- A fixing ear for a round sheet-steel cover over a gear. Each cover has two, opposite each other.
- Datum: the cover's axis. Its shell is 2 mm thick with an outside radius of 72 mm, and its rim stands on a flat plate.
- The plate has an M6 thread 85 mm from the axis for each ear.
- The cover weighs under 1 kg. It is taken off now and then for service, and someone may lean on it.
- The ear lies flat on the plate and stays on the shell for good.
- No sharp corners where hands reach.
- 240 a year.

The ear only bridges the 13 mm from the shell to the screw, so it is cut from the same 2 mm S235 sheet as the shell. Equal thickness makes the small weld easy, and cover and ears are painted together.

It is 20 mm wide with a full 10 mm radius round the screw. That leaves nearly 7 mm of steel round the 6.6 mm hole, enough for an M6 cap screw's 10 mm head, and no corner points outward.

The inner edge is straight, not curved to the shell. Across 20 mm a 72 mm radius falls away by only 0.7 mm, which the weld fills. The part is a plain laser blank with no bend.

CAD program (build123d, mm):

```python
"""Cap tab. The screw hole's middle is the origin, the cover's axis lies at y = -85, and z = 0 is the face on the plate."""

from build123d import *

CLEAR = {4: 4.5, 5: 5.5, 6: 6.6, 8: 9, 10: 11, 12: 13.5, 16: 17.5}  # ISO 273 clearance holes
CAP_R = 70
CAP_SHEET = 2
CAP_SCREWS = 85
CAP_TAB = 20


def holes(d, *spots):
    """Round holes in the open sketch."""
    with Locations(*spots):
        Circle(d / 2, mode=Mode.SUBTRACT)


def rectangle(x0, x1, y0, y1, radius=0, mode=Mode.ADD):
    """A rectangle between these edges in the open sketch."""
    with Locations(((x0 + x1) / 2, (y0 + y1) / 2)):
        RectangleRounded(x1 - x0, y1 - y0, radius, mode=mode) if radius else Rectangle(x1 - x0, y1 - y0, mode=mode)


with BuildPart() as tab:
    with BuildSketch():
        rectangle(-CAP_TAB / 2, CAP_TAB / 2, CAP_R + CAP_SHEET - CAP_SCREWS, 0)
        Circle(CAP_TAB / 2)
        holes(CLEAR[6], (0, 0))
    extrude(amount=CAP_SHEET)

result = tab.part
```
